- Holds the bolt that tightens a timing belt in a robot's wrist.
- The belt's motor is on a 5 mm plate that slides on a flat ledge. An M4 x 30 bolt pushes the plate's edge away and is then locked by a nut.
- The block stands on the same ledge, with its centre 16.5 mm from the plate's edge. Two M4 threads in the ledge lie 22 mm apart, square to the push.
- On the side away from the plate, the ledge has a pocket 5 mm deep, 28 mm along the bolt and 26 mm across, as spanner room for the bolt's head and the nut. It begins 1 mm under the block.
- The belt runs 25 mm above the ledge.
- Push up to 200 N, steady, with vibration.
- 400 a year.

To push squarely, the bolt has to meet the edge of a plate only 5 mm thick, so its axis lies 4 mm above the ledge. That keeps the block low, and 10 mm of height is plenty under a belt at 25. The corners of an M4 nut or bolt head reach 4.04 mm from the axis, so both have to sit over the pocket, on the side away from the plate.

I saw it from 10 mm square aluminium bar, 36 mm long. The M4 thread runs right through the middle. With 10 mm of engagement, two and a half diameters, 200 N is a light load even in aluminium. Two 4.5 mm holes, 11 mm either side, take M4 x 16 screws that go 6 mm into the ledge. The push acts so close to the ledge that it hardly tips the block. Sawing, three holes and one thread are all the work it needs.

CAD program (build123d, mm):

```python
"""Tension block."""

from math import radians, tan
from build123d import *

PITCH = {3: 0.5, 4: 0.7, 5: 0.8, 6: 1, 8: 1.25, 10: 1.5, 16: 2}
CLEAR = {3: 3.4, 4: 4.5, 5: 5.5, 6: 6.6, 8: 9, 10: 11, 16: 18}
POINT = 140
BLOCK_X, BLOCK_SIZE, BLOCK_SCREWS = -108, (10, 36, 10), 22  # tension block


def revolved(profile, plane=Plane.XY, arc=360):
    """A profile of (radius, height) turned about the plane's normal."""
    section = Face(Wire.make_polygon([(r, 0, z) for r, z in profile]))
    return plane.location * Solid.revolve(section, arc, Axis.Z)


def facing(way, x=0, y=0, z=0):
    """A plane through a point that looks along X, Y or Z, either way."""
    normal = {"+X": (1, 0, 0), "-X": (-1, 0, 0), "+Y": (0, 1, 0), "-Y": (0, -1, 0), "+Z": (0, 0, 1), "-Z": (0, 0, -1)}[way]
    return Plane((x, y, z), x_dir=(0, 1, 0) if "X" in way else (1, 0, 0), z_dir=normal)


def cut_at(plane, spots, tool):
    add([plane.location * Pos(*spot) * tool for spot in spots], mode=Mode.SUBTRACT)


def point(d, depth, angle=POINT):
    return [(d / 2, -depth), (0, -depth - d / 2 / tan(radians(angle / 2)))]


def drilled(plane, spots, d, depth):
    cut_at(plane, spots, revolved([(0, 1), (d / 2, 1), *point(d, depth)]))


def tapped(plane, spots, m, depth, pitch=None, drill=None, angle=POINT):
    pitch = pitch or PITCH[m]
    core = round(m - pitch + 0.01, 1)
    cut_at(plane, spots, revolved([(0, 1), (m / 2, 1), (m / 2, -depth), (core / 2, -depth), *point(core, drill or depth + 2 * pitch, angle)]))


BLOCK_SPOTS = [(BLOCK_X, -BLOCK_SCREWS / 2), (BLOCK_X, BLOCK_SCREWS / 2)]
TENSION_Z = 4  # the bolt's height over the ledge

with BuildPart() as block:
    Box(*BLOCK_SIZE, align=(Align.CENTER, Align.CENTER, Align.MIN))
    drilled(facing("+Z", z=BLOCK_SIZE[2]), [(0, y) for _, y in BLOCK_SPOTS], CLEAR[4], BLOCK_SIZE[2] + 0.5)
    tapped(facing("+X", BLOCK_SIZE[0] / 2, 0, TENSION_Z), [(0, 0)], 4, BLOCK_SIZE[0] + 1.5)

result = block.part
```
